Water jets must not get into a motor's encoder where its cable comes in. A plastic elbow is screwed over a hole in the encoder's cover, and this seal closes the joint and the cable's way out together.

Datum: the middle of the elbow's rim, x to the rear, heights upward. The rim is 17.5 × 22 mm. Its two feet rest on the cover, 1.2 mm below; they are 4.5 mm wide and run round the screws at y ±8, with end centres at x −5.3 and −3.5. The hole in the cover is centred at x 3.25 and is 4.8 mm along x and 9.4 mm across; six cores of 0.9 mm pass through. The cable, 5 mm thick, leaves at x −8.75 with its axis 4.6 mm up, through a tunnel 7.4 mm wide with a round top. A hexagonal collar on the cable, 6.2 mm across flats, lies from x −3.65 to −1.25 and needs support from below. We order 60,000 a year.

One moulding in nitrile rubber does both jobs, so there is no joint between gasket and cable bush to leak. It is pressed in a shut mould, with a side pin for the cable's hole.

The gasket follows the rim and is 1.5 mm thick. When the elbow's feet touch down, 1.2 mm of height remains, a squeeze of 20 percent that doesn't depend on how hard the screws are driven. Openings round the feet have 0.05 mm of play. A 4.8 mm hole lets the six cores through.

At the front, a bush 4 mm long rises from the gasket. It is 7.9 mm wide in the 7.4 mm tunnel, so the elbow presses it onto the cable by 0.25 mm a side. Behind it a small pad, 1.5 mm high, holds the collar up at the cable's height.

CAD program (OpenSCAD, mm):

```openscad
// Elbow seal.

$fn = 96;

DRAFT = 0.5;
ENTRY_Z = 108;
ENTRY_L = 4.8;
GASKET_T = 1.5;
STOP_D = 4.5;
ELBOW_Z = 104.75;
ELBOW_L = 17.5;
ELBOW_W = 22;
ELBOW_SCREW_AT = -3.5;
ELBOW_SCREW_SPAN = 16;
HEEL = 1.8;  // of the feet, in front of the screws: it holds the elbow's rear end down
SIGNAL_D = 5;
SIGNAL_H = 4.6;
SIGNAL_BUSH = 7.9;
SIGNAL_BUSH_L = 4;
SIGNAL_COLLAR = [6.2, 2.4];  // the collar's width across flats and its length
SIGNAL_RIB = 1;  // the elbow's rib at each end of the collar
COLLAR_PLAY = 0.1;
SIGNAL_COLLAR_AT = -ELBOW_L / 2 + SIGNAL_BUSH_L + SIGNAL_RIB + COLLAR_PLAY;
eps = 0.01;

function slope(length, angle = DRAFT) = length * tan(angle);

ELBOW_SCREWS = [for (side = [-1, 1]) [ELBOW_SCREW_AT, side * ELBOW_SCREW_SPAN / 2]];

// Upright sides from foot, closed by a half circle about the height middle.
module arch(width, middle, foot = 0) {
    lean = slope(middle - foot, 2 * DRAFT);
    polygon([
        [-width / 2, middle],
        [-width / 2 - lean, foot],
        [width / 2 + lean, foot],
        [width / 2, middle]
    ]);
    translate([0, middle])
        circle(d = width);
}

// The seal's pad, which keeps a collar up between its ribs.
module collar_pad(collar, start, middle) {
    flats = collar[0];
    length = collar[1];
    size = [length - 0.4, 0.7 * flats];
    height = middle - flats / 2;
    inset = slope(height, 3);
    translate([start + length / 2, 0, 0])
        linear_extrude(height, scale = [1 - 2 * inset / size[0], 1 - 2 * inset / size[1]])
            square(size, center = true);
}

module elbow_feet(grow = 0) {
    for (p = ELBOW_SCREWS)
        hull()
            for (x = [-HEEL, 0])
                translate([p[0] + x, p[1]])
                    circle(d = STOP_D + 2 * grow);
}

module gasket() {
    translate([0, 0, -GASKET_T])
        linear_extrude(GASKET_T)
            difference() {
                offset(r = 3)
                    square([ELBOW_L - 6, ELBOW_W - 6], center = true);
                translate([ENTRY_Z - ELBOW_Z, 0])
                    circle(d = ENTRY_L);
                elbow_feet(0.05);
            }
}

front = -ELBOW_L / 2;

difference() {
    union() {
        gasket();
        translate([front, 0, 0])
            rotate([90, 0, 90])
                linear_extrude(SIGNAL_BUSH_L)
                    arch(SIGNAL_BUSH, SIGNAL_H);
        collar_pad(SIGNAL_COLLAR, SIGNAL_COLLAR_AT, SIGNAL_H);
    }
    translate([front - eps, 0, SIGNAL_H])
        rotate([90, 0, 90])
            cylinder(d = SIGNAL_D, h = SIGNAL_BUSH_L + 2 * eps);
}
```
